Wanted: the winding for an AC magnet that shifts a hydraulic pilot valve, 3,000 a year.

It runs on 100 V at 50 Hz or 110 V at 60 Hz, and may stay on continuously. The whole magnet may use 30 W at most. With the armature seated we want roughly 0.3 mWb of peak flux.

The bobbin's front face is the datum. Its barrel is 25.7 mm in diameter, and the space between the cheeks runs from 2.25 to 44.9 mm. The steel yoke outside is 38.4 mm in bore, so stay under 38 mm. Only the leads go further out: on the pins' side the yoke is open for 45° along its whole length, centred between the pins.

Two 2 mm pins stand in the plane of the front face, 4 mm either side of the centre line. They point outward, and are free for a joint from 25 to 27.8 mm off the axis. A slot 1.2 mm wide in the front cheek leads from the barrel toward them.

The finished coil is cast in resin.

On AC the turns set the flux. With 1,400 turns, 100 V at 50 Hz gives 100/(4.44 × 50 × 1,400) = 0.32 mWb at the peak, and 110 V at 60 Hz gives 0.29 mWb.

The wire is 0.355 mm copper with class H enamel, for continuous duty. I estimate 0.46 A and 23 W when holding, still to be tested. That is 0.46/0.099 = 4.6 A/mm².

About 100 turns fit side by side, so there are 14 layers. At 0.41 mm each, with 0.2 mm of tape, they build up to a diameter of 37.6 mm. Copper fills 139 of the 254 mm² of section, or 55%.

The start of the wire lies under all the layers. It comes out through the slot in the cheek, so it doesn't rub against the turns above it. The finish leaves from the front of the winding to the other pin. Each end is wrapped round its pin and soldered.

The part in CadQuery (millimetres):

```python
"""Winding. The start of the wire comes up a slot in the cheek; each end is wrapped round its pin and soldered."""

import cadquery as cq

ENDS = (-1, 1)
SOCKET_X = 4
YOKE_L = 52
FLUX_T = 3
BOBBIN_L = YOKE_L - 2 * FLUX_T
BARREL_D = 25.7
WINDING_D = 37.6
FRONT_CHEEK = 2
REAR_CHEEK = 0.85
CHEEK_DRAFT = 0.25
CHEEK_R = 0.6
PIN_BLOCK_Y = (19.4, 25)
LEAD_OUT_D = 0.5
CONTACT_D = 2
CONTACT_FOOT = 21

front, joint = FRONT_CHEEK + CHEEK_DRAFT, PIN_BLOCK_Y[1] + 2
inside, slot, first = front + 1, front - LEAD_OUT_D, BARREL_D / 2 + LEAD_OUT_D
leads = [[(0, first, inside), (0, first, slot), (0, joint, slot), (-SOCKET_X, joint, 0)],
         [(SOCKET_X, first, inside), (SOCKET_X, joint, inside), (SOCKET_X, joint, 0)]]

winding = (
    cq.Workplane("XY", origin=(0, 0, front))
    .circle(WINDING_D / 2)
    .circle(BARREL_D / 2)
    .extrude(BOBBIN_L - REAR_CHEEK - CHEEK_DRAFT - front)
    .edges("%CIRCLE")
    .edges(cq.selectors.RadiusNthSelector(0))
    .fillet(CHEEK_R)
)

for corners in leads:
    path = cq.Wire.makePolygon([cq.Vector(*corner) for corner in corners]).fillet(LEAD_OUT_D)
    along = cq.Vector(*corners[1]) - cq.Vector(*corners[0])
    lead = (
        cq.Workplane(cq.Plane(origin=corners[0], normal=along))
        .circle(LEAD_OUT_D / 2)
        .sweep(path)
    )
    solder = (
        cq.Workplane("XZ", origin=corners[-1])
        .circle(CONTACT_D / 2 + LEAD_OUT_D)
        .extrude(3 * LEAD_OUT_D / 2, both=True)
    )
    winding = winding.union(lead).union(solder)

contacts = (
    cq.Workplane("XZ", origin=(0, CONTACT_FOOT, 0))
    .pushPoints([(side * SOCKET_X, 0) for side in ENDS])
    .circle(CONTACT_D / 2)
    .extrude(-joint)
)

result = winding.cut(contacts)
```
